When an injection mould is shut, melt pushes its side slide outwards with 38 kN, and a wedge in the fixed half must hold the slide home with 0.04 mm of preload. The wedge sits in a pocket 22 mm deep and 210 mm long with 10.5 mm corner radii, above a 2 mm shim on the floor, which is ground at fitting to set the preload, and against the outer wall; M6 screws come through the floor 7 mm from that wall, 60 mm either side of the middle, and reach 9 mm past the floor. Level with the pocket's mouth the slide's face is 11.31 mm from the wall, and it leans away from the wall at 17 degrees over the 19 mm that it reaches in; the two 30 mm wide side cores that load it are centred 47 mm either side of the middle. The faces rub greased at every shot, at 80 to 90 °C, for 40,000 shots between strip-downs; 20 a year.

The slide's force must go into the pocket wall, not into screws. The block therefore has a square back, 150 x 20 mm, that bears on the wall at 38,000 / 3,000 = 13 MPa. The 17 degree slope also pushes it into the pocket with 38 x tan 17° = 11.6 kN, which the shim takes. The two M6 screws only hold it in place.

It is 20 mm high, which with the shim fills the pocket's depth. At the mouth it is 11.35 mm thick, 0.04 mm more than the gap, and that gives the preload. The 150 mm length reaches 13 mm past the outer edge of each side core and stays clear of the pocket's corners.

The sloping face rubs under load, so the block is H13, milled, hardened to 50 HRC and ground on top, bottom, back and slope. Two lengthwise grooves, 0.5 mm deep, keep grease on that face. The threads are cut before hardening and stop inside the block.

CAD program (FreeCAD, mm):

```python
"""Heel block, drawn with the pocket's floor upwards: the mouth is at z = 0, the shim lies on top at z = 20, and the back at x = 0 meets the wall."""

from math import radians, tan

import FreeCAD as App
import Part
from FreeCAD import Vector

METRIC = {5: (0.8, 4.2, 5.5, 10), 6: (1, 5, 6.6, 11), 8: (1.25, 6.8, 9, 14), 12: (1.75, 10.2, 13.5, 20), 16: (2, 14, 17.5, 26)}
THREAD = {5: 9, 6: 11, 8: 14, 12: 22}  # blind thread depths
GROOVE_W, GROOVE_DEPTH = 3, 0.5  # for grease, in the flat running faces
PLATE_GAP = 1
HEEL_ANGLE = 17
HEEL_X, HEEL_BACK, HEEL_L, HEEL_H = -72, -83, 150, 20  # x in the mould: HEEL_X of the slide's face, PLATE_GAP outside the pocket's mouth; HEEL_BACK of the pocket's wall
HEEL_SCREWS = [(7, -60), (7, 60)]
HEEL_GROOVES = [((u, -70), (u, 70)) for u in (-4, 4)]
PRELOAD = 0.04
HEEL_SLOPE = tan(radians(HEEL_ANGLE))
DOWN = Vector(0, 0, -1)


def at(z, points):
    return [Vector(x, y, z) for x, y in points]


def holes(mouths, way, *steps):
    """Stepped holes; each step is a diameter and its depth from the mouth."""
    return [Part.makeCylinder(d / 2, depth, mouth, way) for mouth in mouths for d, depth in steps]


def drill_depth(m, depths=THREAD):
    return depths[m] + 2 * METRIC[m][0]


def tapped(mouths, way, m, depths=THREAD):
    return holes(mouths, way, (m, depths[m]), (METRIC[m][1], drill_depth(m, depths)))


def grease_grooves(placement, lines):
    grooves = []
    for line in lines:
        start, end = at(-GROOVE_DEPTH, line)
        along = (end - start).normalize() * (GROOVE_W / 2)
        side = Vector(-along.y, along.x, 0)
        outline = Part.Wire([
            Part.Arc(end + side, end + along, end - side).toShape(),
            Part.LineSegment(end - side, start - side).toShape(),
            Part.Arc(start - side, start - along, start + side).toShape(),
            Part.LineSegment(start + side, end + side).toShape(),
        ])
        groove = Part.Face(outline).extrude(Vector(0, 0, 2 * GROOVE_DEPTH))
        grooves.append(groove.transformed(placement.toMatrix()))
    return grooves


HEEL_TIP = HEEL_X - HEEL_BACK + PLATE_GAP * HEEL_SLOPE + PRELOAD
HEEL_MIDDLE = Vector(HEEL_TIP + HEEL_H / 2 * HEEL_SLOPE, 0, HEEL_H / 2)

profile = [(0, 0), (HEEL_TIP, 0), (HEEL_TIP + HEEL_H * HEEL_SLOPE, HEEL_H), (0, HEEL_H), (0, 0)]
outline = Part.makePolygon([Vector(x, -HEEL_L / 2, z) for x, z in profile])
heel = Part.Face(outline).extrude(Vector(0, HEEL_L, 0))
heel = heel.cut(tapped(at(HEEL_H, HEEL_SCREWS), DOWN, 6))
slope = App.Placement(HEEL_MIDDLE, App.Rotation(Vector(0, 1, 0), 90 + HEEL_ANGLE))
heel = heel.cut(grease_grooves(slope, HEEL_GROOVES))

result = heel.removeSplitter()
Part.show(result)
```
